- Carrier plate of an 82 g indoor quadcopter; 2,000 a year. Datum: plate centre, y forward.
- Motors: upright 10 mm cans at (±50, ±45), under 65 mm propellers that blow down on the plate. A 3 mm thick wedge jams each can outward; its back bears 9 mm inboard of the motor's axis.
- Legs: M3 hexagon posts below (±32, ±27), 5.5 mm across flats; 5.6 mm screw heads on top.
- Circuit board above: M3 screws at (±16.5, ±10).
- Battery below, 24 mm wide, along y. An elastic band (20 mm bore, 2 mm cord) goes round it and hooks on at x = ±13, by hand.
- Motor plugs, 4.3 x 4.4 x 3.2 mm, pass down through the plate between x = 18 and 23 on each side.
- Later blade guards: at each motor, tongues 2 x 3.8 mm, 7.3 mm from the axis, and 3 mm posts from 10.1 mm out, both toward the outside in x and in y.
- Knocks: 16 N upward, 7.3 mm beyond a motor's axis, or downward at the centre.

Everything mates in plan, so one flat sheet does the job: 3 mm plywood, laser cut, light and with no tool to pay for.

The arms run at 45°. They are 8.9 mm wide at the neck, to block little air, and 14.4 mm at the legs, where a 3.2 mm hole is lost. The 16 N knock gives 16 x 45.5 / (14.6 x 3² / 6) = 33 MPa where an arm meets the deck's 12 mm blend. That needs a drop test, since plywood is weaker at 45° to its grain.

Each motor hole is 10.1 mm and sits 0.05 mm inboard, so a can pressed outward lands on its true centre. The wedge slot is 3.1 mm wide.

Each band hook is a T, 4 mm wide with a 7 mm head, standing in an 11 x 11.4 mm window. The 5.4 mm left beyond the head passes a motor plug.

The guard slots leave only 1.2 mm of wood beside the motor hole.

The part in build123d (millimetres):

```python
"""Frame. The X frame; its deck, with the tab at the rear, is also the battery plate."""

from math import radians, tan
from build123d import *

PLY = 3  # set to the sheet as measured; the wedge slots' width follows it, the widths of the guard's slots and notches do not
ROTOR_X, ROTOR_Y, ARM_ANGLE = 50, 45, 45
DECK_W, DECK_L, DECK_BLEND = 51.4, 41, 12
ARM_ROOT, ARM_ROOT_W = 46, 16.4  # stations along an arm count inward from its motor
ARM_NECK, ARM_NECK_W, NECK_BLEND = 8, 7.8, 6
LEG_AT = 25.4
SWELL_W, SWELL_FLAT, SWELL_RAMP, SWELL_BLEND = 14.4, 4.6, 35, 1.5
PAD_D = 20.4
LUG_TIP, LUG_W, LUG_FLARE = 11.6, 6.2, 35
NOTCH_AT, NOTCH_W = 10.1, 3.2
GUARD_SLOT_AT, GUARD_SLOT_L = 7.3, 4
GUARD_SLOT_W = 2.15
WEDGE_SLOT_END, WEDGE_SLOT_W = 9, PLY + 0.1
MOTOR_PLAY = 0.1  # the can slides in its hole until the wedge presses it against the far side
TAB_W, TAB_L, TAB_R = 19.2, 4.2, 1.2
M3_CLEAR = 3.2
MOUNT_X, MOUNT_Y = 16.5, 10  # board screws
TONGUE_ROOT, TONGUE_L, TONGUE_W, TONGUE_HEAD, TONGUE_GAP = 12, 3, 4, (2.6, 7), 2.2  # T hooks for the elastic band
DECK_WINDOW_L = 11  # round each hook, and long enough to pass a motor plug beyond its head
MOTOR_D = 10
ROTORS = [("front left", -1, 1, -1, 48, 1), ("front right", 1, 1, 1, -43, 1),
          ("rear right", 1, -1, -1, 44, -1), ("rear left", -1, -1, 1, -35, -1)]


def arm_place(sx, sy, z=0):
    """The motor's axis, with x pointing outward along its arm."""
    return Pos(sx * ROTOR_X, sy * ROTOR_Y, z) * Rot(0, 0, sy * (90 - sx * (90 - ARM_ANGLE)))


def corners_near(sketch, places, reach):
    return [v for v in sketch.vertices() if any((Vector(v) - Vector(p)).length < reach for p in places)]


with BuildSketch() as arm:
    Circle(PAD_D / 2)
    Polygon((-ARM_ROOT, -ARM_ROOT_W / 2), (-ARM_NECK, -ARM_NECK_W / 2), (-ARM_NECK, ARM_NECK_W / 2), (-ARM_ROOT, ARM_ROOT_W / 2), align=None)
    fillet(corners_near(arm, [(-ARM_NECK, 0)], ARM_NECK_W), NECK_BLEND)
    ramp = SWELL_W / 2 / tan(radians(SWELL_RAMP))
    with Locations((-LEG_AT, 0)):
        Polygon((-SWELL_FLAT / 2 - ramp, 0), (-SWELL_FLAT / 2, -SWELL_W / 2), (SWELL_FLAT / 2, -SWELL_W / 2),
                (SWELL_FLAT / 2 + ramp, 0), (SWELL_FLAT / 2, SWELL_W / 2), (-SWELL_FLAT / 2, SWELL_W / 2), align=None)
    fillet(corners_near(arm, [(-LEG_AT, 0)], SWELL_W * 0.6), SWELL_BLEND)
    # Two lugs and two slots take an optional propeller guard
    flare = (LUG_TIP - GUARD_SLOT_AT) * tan(radians(LUG_FLARE))
    with Locations(Rot(0, 0, ARM_ANGLE), Rot(0, 0, -ARM_ANGLE)):
        Polygon((GUARD_SLOT_AT, -LUG_W / 2 - flare), (LUG_TIP, -LUG_W / 2), (LUG_TIP, LUG_W / 2), (GUARD_SLOT_AT, LUG_W / 2 + flare), align=None)
        with Locations((NOTCH_AT, 0)):
            Rectangle(PLY, NOTCH_W, align=(Align.MIN, Align.CENTER), mode=Mode.SUBTRACT)
        with Locations((GUARD_SLOT_AT, 0)):
            RectangleRounded(GUARD_SLOT_W, GUARD_SLOT_L, 0.3, mode=Mode.SUBTRACT)
    with Locations((-MOTOR_PLAY / 2, 0)):
        Circle((MOTOR_D + MOTOR_PLAY) / 2, mode=Mode.SUBTRACT)
    Rectangle(WEDGE_SLOT_END, WEDGE_SLOT_W, align=(Align.MAX, Align.CENTER), mode=Mode.SUBTRACT)
    with Locations((-LEG_AT, 0)):
        Circle(M3_CLEAR / 2, mode=Mode.SUBTRACT)
with BuildPart() as frame:
    with BuildSketch() as plan:
        Rectangle(DECK_W, DECK_L)
        with Locations(*[arm_place(sx, sy) for _, sx, sy, *_ in ROTORS]):
            add(arm.sketch)
        fillet([v for v in plan.vertices() if abs(v.X) < DECK_W / 2 + 0.01 and abs(v.Y) < DECK_L / 2 + 0.01], DECK_BLEND)
        with Locations((0, -DECK_L / 2)):
            RectangleRounded(TAB_W, 2 * TAB_L, TAB_R)
        with GridLocations(2 * MOUNT_X, 2 * MOUNT_Y, 2, 2):
            Circle(M3_CLEAR / 2, mode=Mode.SUBTRACT)
        with PolarLocations(TONGUE_ROOT + DECK_WINDOW_L / 2, 2):
            RectangleRounded(DECK_WINDOW_L, TONGUE_HEAD[1] + 2 * TONGUE_GAP, 1, mode=Mode.SUBTRACT)
        with PolarLocations(TONGUE_ROOT, 2):
            Rectangle(2 * TONGUE_L, TONGUE_W)
        with PolarLocations(TONGUE_ROOT + TONGUE_L + TONGUE_HEAD[0] / 2, 2):
            RectangleRounded(*TONGUE_HEAD, 0.8)
    extrude(amount=PLY)

result = frame.part
```
